A rubber tube that beats several times a second is pushed over the end of a rigid pipe in a pool cleaner. This part keeps it there. Positions are from the pipe's end.

- Pipe: 31 mm outside, with a 32.8 mm bead from 11 to 15 mm and a 38 mm shoulder at 40 mm.
- Rubber over the bead: 36.4 mm outside.
- Rubber groove behind the bead: floor 34.6 mm, from 16 to 20 mm. Beyond it the rubber is 36 mm across, tapers to 34.2, and can fold in against the pipe.
- The part waits on the bare pipe while the rubber is fitted, then slides back over it by hand.
- Room around it: 49 mm bore.
- Pull on the joint: up to 35 N.
- Under chlorinated water; 40,000 a year.

A closed ring has no ends to spring open under the beat, and it can be fitted because the rubber gives.

Its 34.2 mm bore passes the bead and then squeezes the groove floor by 0.2 mm a side. Between ring and bead only 0.7 mm remains, while the rubber over the bead is 1.8 mm thick, so the rubber can't follow if it is pulled. The ring is 3.5 mm wide and has 0.5 mm of end room in the groove, so it drops in fully.

The wall is 1.7 mm. The bore opens by 0.3 mm a side toward both faces, which leads the ring over wet rubber from either direction.

It is moulded in acetal, which is stiff and slides well, in two plates parted on the crown.

The part in CadQuery (millimetres):

```python
"""Clip ring, drawn about its own middle, which sits 18.25 mm from the pipe's end; z runs along the pipe."""

import cadquery as cq

RING_W = 3.5
RING_BORE_R = 17.1
RING_R = 18.8

z = RING_W / 2

result = (
    cq.Workplane("XZ")
    .polyline([
        (RING_BORE_R + 0.3, -z),
        (RING_R - 0.3, -z),
        (RING_R, 0),
        (RING_R - 0.3, z),
        (RING_BORE_R + 0.3, z),
        (RING_BORE_R, 0),
    ])
    .close()
    .revolve(360, (0, 0, 0), (0, 1, 0))
)
```
